Users of our robot arm run their own cables along the upper arm and need somewhere to tie them. Each arm has two such places, one in the recess at either joint, so we need 1,000 pieces a year, all alike.

In each recess two M4 threads, 26 mm apart and 9.5 mm deep, open in a machined face. Take the midpoint between them as datum. Toward the joint's centre, from 19 mm in front of the threads' line, large screw heads stand up to 12.5 mm above that face. Behind that line, from 7 mm on, cast ribs stand 9 mm above the face. The piece must bridge the screw heads and offer two tie points above them. Nothing may stand more than 35 mm above the face, or it would project from the arm. In the tighter recess the wall leaves 22 mm each side of the datum at 6 mm behind the threads' line, and 30 mm at 6 mm in front of it. A snagged cable may pull with 100 N. Coolant splashes the arm.

The piece has to step over the screw heads, so it is a Z of sheet steel: a foot on the threads, an upright, and a shelf toward the joint. It is laser cut from 3 mm S355 and bent twice at 2.5 mm inner radius, with no tool of its own, then painted. Left sharp, the cut edges would cut into ties and hands, so the blanks are tumbled before they are bent, which breaks all edges by 0.3 mm.

The shelf's underside is 29 mm above the face, well clear of the 12.5 mm heads, and its top is at 32 mm, inside the 35 mm limit. The foot is 42 mm wide behind the threads and widens to 58 mm in front of them, following the recess wall.

Two 4.5 mm holes in the foot take the M4 screws. Two more in the shelf, 42 mm apart and 36 mm from the foot's holes, take the ties. A 100 N pull there, away from the arm, acts 36 mm from the foot's screws: 3,600 N·mm on the 41 × 3 mm left beside their holes, or 59 MPa, low for this steel.

The part in CadQuery (millimetres):

```python
"""Hub bracket. Its origin lies on the machined face, 10 mm from the brief's datum toward the joint, which is +Y; +Z points away from the face."""

import cadquery as cq

CLEAR = {3: 3.4, 4: 4.5, 5: 5.5, 6: 6.6, 8: 9, 10: 11, 14: 15.5}

HUB_BRACKET_SHEET = (3, 2.5)
HUB_BRACKET = [(-21, -16), (21, -16), (29, -4), (29, 6), (26, 57), (-26, 57), (-29, 6), (-29, -4)]
HUB_BRACKET_RISE = 32
HUB_BRACKET_FOOT = [(13, -10), (-13, -10)]
HUB_BRACKET_HOLES = [(21, 26), (-21, 26)]


def edges_at(*spots):
    """The edges along x whose middles lie at these two (y, z) spots."""
    first, second = (cq.selectors.NearestToPointSelector((0, y, z)) for y, z in spots)
    return first + second


def bent(plan, section, inner, outer, thickness, radius):
    """Sheet with the given sharp section, its bends rounded, trimmed to the plan; radius is the inner one."""
    return (
        cq.Workplane("YZ")
        .polyline(section)
        .close()
        .extrude(100, both=True)
        .edges(edges_at(*inner))
        .fillet(radius)
        .edges(edges_at(*outer))
        .fillet(radius + thickness)
        .intersect(plan)
    )


HUB_BRACKET_T = HUB_BRACKET_SHEET[0]
HUB_BRACKET_INNER = [(0, HUB_BRACKET_T), (HUB_BRACKET_T, HUB_BRACKET_RISE - HUB_BRACKET_T)]
HUB_BRACKET_OUTER = [(HUB_BRACKET_T, 0), (0, HUB_BRACKET_RISE)]
HUB_BRACKET_SECTION = [
    (-30, 0),
    HUB_BRACKET_OUTER[0],
    HUB_BRACKET_INNER[1],
    (70, HUB_BRACKET_RISE - HUB_BRACKET_T),
    (70, HUB_BRACKET_RISE),
    HUB_BRACKET_OUTER[1],
    HUB_BRACKET_INNER[0],
    (-30, HUB_BRACKET_T),
]


def hub_bracket_plan():
    return (
        cq.Workplane("XY")
        .polyline(HUB_BRACKET)
        .close()
        .pushPoints(HUB_BRACKET_FOOT + HUB_BRACKET_HOLES)
        .circle(CLEAR[4] / 2)
        .extrude(60, both=True)
        .edges("|Z and (<Y or >Y)")
        .fillet(2)
    )


# The blank is tumbled before it is bent, to break all edges by 0.3; they are drawn sharp
result = bent(hub_bracket_plan(), HUB_BRACKET_SECTION, HUB_BRACKET_INNER, HUB_BRACKET_OUTER, *HUB_BRACKET_SHEET)
```
